A connector's cores must be fixed behind its contact holder, and the cable anchored there for a 60 N pull that must not reach the crimps. Plugging in also pushes the holder back with up to 50 N.

The connector's face is y 0. The rigid holder is a plate 26.8×18.8 mm from y 32 to 34, with open slots round its cores. A 1.5 mm gate stub, 0.6 high, stands on its back at x −3, z 2. Cores of 3.9 mm emerge at x ±2.7, z −4 and x 3.8, z 4, run straight to y 42 and gather into an 11 mm PVC jacket from y 49.

A PVC grip, moulded over your part later, is 17.4 mm high and 21.4 wide at its waist, y 42, and a boot 16.4 mm across starts at y 54. Leave it at least 1 mm everywhere. We make 60,000 yearly.

Moulded in place from PVC, this piece fuses to the jacket and later to the grip.

It fills what is open of the holder's slots, but for the last 2.2 mm of the lower entry, which the grip fills. It also backs the plate, so the insertion push passes into the soft body and not into the cores. The block behind the plate is 14.4 mm high and tapers from 20.1 to 15 mm wide at y 52.5, following the cores inward. At the waist that leaves the grip 1.5 mm above and below.

A 13.8 mm sleeve ends at y 55.5, so the jacket is lapped by 6.5 mm. 60 N / (π × 11 × 6.5) is 0.27 MPa of shear on the bond, which a pull test has to confirm.

Two 4 mm wells from above lie on the left, because the upper core runs on the right. They thin the block and give the grip something to key into.

The part in CadQuery (millimetres):

```python
"""Connector inner mould."""

import math
import cadquery as cq

POLE_PITCH, EARTH_OFFSET = 13, 8
SOFT_DRAFT = 1
INNER_R, WELL_D, WELL_FLOOR, WELL_DRAFT = 3, 4, 0.3, 3
CRIMP_L = 4
NOSE_W = 28
NOSE_H = 20
NOSE_R = 3.5
NOSE_CHAMFER = 7.5
CHAMFER_R = 2.5
NOSE_END = 32
STRIP_T = 0.8
BEND_R = 0.9
BOX_W = 9.6
BOX_END = 24
NECK_L = 2
SOCKET_CRIMP_Y = BOX_END + NECK_L
FOLD_X = BOX_W / 2 - BEND_R - STRIP_T
CRIMP_X, SOCKET_CORE_Y = FOLD_X + 0.7, SOCKET_CRIMP_Y + CRIMP_L + 0.4
HOLDER_T, HOLDER_INSET = 2, 0.6
CORE_SLOT, ENTRY_W = 3.6, 4  # the slots squeeze the cores, which shuts the melt out of the pockets
EARTH_KNEE, EARTH_ENTRY_ANGLE = 2, 60
HOLDER_END = NOSE_END + HOLDER_T
REAR, END, FRONT_W, REAR_W, HEIGHT, SLEEVE_D = 52.5, 55.5, 20.4, 15, 14.4, 13.8
WELLS = [(-4, 37.5), (-3.5, 43)]
STUB_L = 0.6
HOLDER_GATE, HOLDER_GATE_D = (-3, HOLDER_END, 2), 1.5
CABLE_D, CORE_D, JACKET_L = 11, 3.9, 27
FAN_Y, JACKET_Y = 42, 49
LAY_R, LAY_ANGLES = 2.4, (210, 330, 90)
STRAIGHT = 85
# neutral, line and earth: the connector's face is the plug's mirror image
CRIMPS = [(-POLE_PITCH / 2 + CRIMP_X, -EARTH_OFFSET / 2),
          (POLE_PITCH / 2 - CRIMP_X, -EARTH_OFFSET / 2),
          (CRIMP_X, EARTH_OFFSET / 2)]


def across(y):
    """The plane across an end at y; it looks toward the mating face."""
    return cq.Workplane("XZ", origin=(0, y, 0))


def holder_room():
    """The holder's plate without its slots."""
    w, h = NOSE_W / 2, NOSE_H / 2
    return (
        across(NOSE_END)
        .polyline([(-w, -h), (w, -h), (w, h - NOSE_CHAMFER), (w - NOSE_CHAMFER, h),
                   (-w + NOSE_CHAMFER, h), (-w, h - NOSE_CHAMFER)])
        .close()
        .offset2D(-HOLDER_INSET)
        .extrude(-HOLDER_T)
        .edges("|Y").edges("not <Z").fillet(CHAMFER_R - HOLDER_INSET)
        .edges("|Y").edges("<Z").fillet(NOSE_R - HOLDER_INSET)
    )


def holder_slots():
    """The open slots for the cores, through the holder's plate; the lower entry only as far down as the block's underside."""
    knee_x, knee_z = CRIMP_X + EARTH_KNEE, EARTH_OFFSET / 2
    angle = math.radians(EARTH_ENTRY_ANGLE)
    entry_h = (HEIGHT - EARTH_OFFSET) / 2
    pair = (
        across(HOLDER_END)
        .center(0, -EARTH_OFFSET / 2)
        .slot2D(POLE_PITCH - 2 * CRIMP_X + CORE_SLOT, CORE_SLOT)
        .extrude(HOLDER_T)
    )
    entry = (
        across(HOLDER_END)
        .center(0, -(EARTH_OFFSET + entry_h) / 2)
        .rect(ENTRY_W, entry_h)
        .extrude(HOLDER_T)
    )
    earth = (
        across(HOLDER_END)
        .center(knee_x - EARTH_KNEE / 2, knee_z)
        .slot2D(EARTH_KNEE + CORE_SLOT, CORE_SLOT)
        .extrude(HOLDER_T)
    )
    earth_entry = (
        across(HOLDER_END)
        .center(knee_x + NOSE_H / 2 * math.cos(angle), knee_z + NOSE_H / 2 * math.sin(angle))
        .slot2D(NOSE_H + CORE_SLOT, CORE_SLOT, EARTH_ENTRY_ANGLE)
        .extrude(HOLDER_T)
    )
    return pair.union(entry).union(earth.union(earth_entry).intersect(holder_room()))


def core(crimp, lay_angle):
    """A core from its crimp, fanning in to its place in the jacket."""
    x, z = crimp
    angle = math.radians(lay_angle)
    side = cq.Vector(LAY_R * math.cos(angle) - x, 0, LAY_R * math.sin(angle) - z)
    shift = side.Length
    plane = cq.Plane(origin=(x, 0, z), xDir=side, normal=side.cross(cq.Vector(0, 1, 0)))
    path = (
        cq.Workplane(plane)
        .moveTo(0, SOCKET_CORE_Y)
        .lineTo(0, FAN_Y)
        .tangentArcPoint((shift / 2, (FAN_Y + JACKET_Y) / 2), relative=False)
        .tangentArcPoint((shift, JACKET_Y), relative=False)
        .lineTo(shift, JACKET_Y + JACKET_L)
        .wire()
    )
    return across(SOCKET_CORE_Y).center(x, z).circle(CORE_D / 2).sweep(path.val())


def cable_room():
    """The room that the jacket and the cores take in an end's moulds."""
    room = across(STRAIGHT).circle(CABLE_D / 2).extrude(STRAIGHT - JACKET_Y)
    for crimp, lay_angle in zip(CRIMPS, LAY_ANGLES):
        room = room.union(core(crimp, lay_angle))
    return room


def drafted_block(front, rear, front_w, rear_w, height, side_r):
    """A block parted at z = 0, with round edges."""
    return (
        cq.Workplane("XY")
        .polyline([(front_w / 2, front), (rear_w / 2, rear), (-rear_w / 2, rear), (-front_w / 2, front)])
        .close()
        .extrude(height / 2, taper=SOFT_DRAFT)
        .faces(">Z").edges("<X or >X").fillet(side_r)
        .mirror("XY", union=True)
    )


def connector_inner_form():
    """The first shot's outside, with a sleeve on the jacket; wells from above core it out and key the body to it."""
    block = drafted_block(HOLDER_END - 1, REAR, FRONT_W, REAR_W, HEIGHT, INNER_R)
    ahead = across(HOLDER_END).rect(2 * FRONT_W, 2 * HEIGHT).extrude(HOLDER_T)
    sleeve = across(END).circle(SLEEVE_D / 2).extrude(END - REAR + 1)
    wells = (
        cq.Workplane("XY", origin=(0, 0, WELL_FLOOR))
        .pushPoints(WELLS)
        .circle(WELL_D / 2)
        .extrude(HEIGHT / 2, taper=-WELL_DRAFT)
    )
    return block.cut(ahead).union(sleeve).cut(wells)


# What stays of the holder's gate once its sprue is cut off
gate_stub = cq.Workplane("XZ", origin=HOLDER_GATE).circle(HOLDER_GATE_D / 2).extrude(-STUB_L)

# First shot, which backs the holder, fills its slots and anchors the jacket
result = (
    connector_inner_form()
    .union(holder_slots())
    .cut(gate_stub)
    .cut(cable_room())
)
```
